A wafer-edge sensor turns the light of a tiny emitter into a parallel strip with a cylinder lens. The lens needs a mount that sets its distance from the emitter.

- Mounting face (the datum): the flat ceiling of a recess that opens downward, 36.2 x 25.2 mm, 9.8 deep, with 3.5 mm corners. M2.5 threads lie 8.3 mm to either side of its middle, across the strip.
- Lens: 30 x 8 mm with sharp corners, 1.5 thick at the ends and 5.4 in the middle. Its flat side faces the emitter.
- The emitter's spot is 62.5 mm below the datum. The lens's flat side must be 56.8 mm from it.
- The detector reads a strip 28.7 mm long, and stray reflections blur its reading.
- The lens is fixed for good, and no cement may reach its clear area.
- 5 to 40 °C, no load but its own weight. 150 a year.

Focus decides the main height. The lens's flat side belongs 62.5 - 56.8 = 5.7 mm below the mounting face, so the seat is cut to that depth from the top. The lens is 5.4 mm thick in the middle and therefore stays 0.3 mm below the face that bears on the ceiling.

The block is 36 x 25 x 9 mm, with 0.1 mm of play all round in its recess, which also places the lens sideways. It is milled from 6061-T6 and black anodised against reflections.

The seat is 30.1 x 8.1 mm. A 3 mm round relief at each corner clears the lens's sharp corners, which a milling cutter could not leave square, and takes the cement.

Below the lens, a 29 x 5 mm opening passes the full 28.7 mm strip. It leaves a ledge 1.5 mm wide along the lens's long sides and about 0.5 mm at its ends.

Two M2.5 screws go in from below, with their heads sunk 3 mm.

The part in OpenSCAD (millimetres):

```openscad
// Lens holder. Seats the lens one focal length above the emitter.
// z = 0 is its underside; the face that bears on the recess's ceiling is z = 9.
// LENS_Z, HOLDER_Z and HOLDER_TOP are heights in the whole machine; only their differences count here.

$fn = 96;

CLEAR = 2.9;        // for an M2.5 screw
COUNTERBORE = 5;
BEAM_L = 30;
LIGHT_W = 5;
LENS_W = 8;
LENS_Z = 146.3;
LENS_SEAT = [BEAM_L + 0.1, LENS_W + 0.1];
LENS_RELIEF_D = 3;
LENS_RELIEFS = [for (i = [-1, 1], j = [-1, 1]) [i * (BEAM_L / 2 - 0.8), j * (LENS_W / 2 - 0.8)]];  // they take the cement
HOLDER_L = 36;
HOLDER_W = 25;
HOLDER_Z = 143;
HOLDER_TOP = 152;
HOLDER_SCREW_Y = 8.3;
HOLDER_SINK = 3;

height = HOLDER_TOP - HOLDER_Z;
eps = 0.01;

// A screw hole up from z = 0, with its head sunk into the underside.
module counterbore(sink, depth) {
    translate([0, 0, -eps]) {
        cylinder(d = COUNTERBORE, h = sink + eps);
        cylinder(d = CLEAR, h = depth + 2 * eps);
    }
}

// A level rectangle with round corners.
module pad(length, width, radius) {
    hull()
        for (x = [-1, 1], y = [-1, 1])
            translate([x * (length / 2 - radius), y * (width / 2 - radius)])
                circle(r = radius);
}

difference() {
    linear_extrude(height)
        pad(HOLDER_L, HOLDER_W, 4);

    // lens seat
    translate([0, 0, LENS_Z - HOLDER_Z])
        linear_extrude(height) {
            square(LENS_SEAT, center = true);
            for (p = LENS_RELIEFS)
                translate(p)
                    circle(d = LENS_RELIEF_D);
        }

    // light slot
    translate([0, 0, -eps])
        linear_extrude(height + 2 * eps)
            pad(BEAM_L - 1, LIGHT_W, LIGHT_W / 2);

    for (side = [-1, 1])
        translate([0, side * HOLDER_SCREW_Y, 0])
            counterbore(HOLDER_SINK, height);
}
```
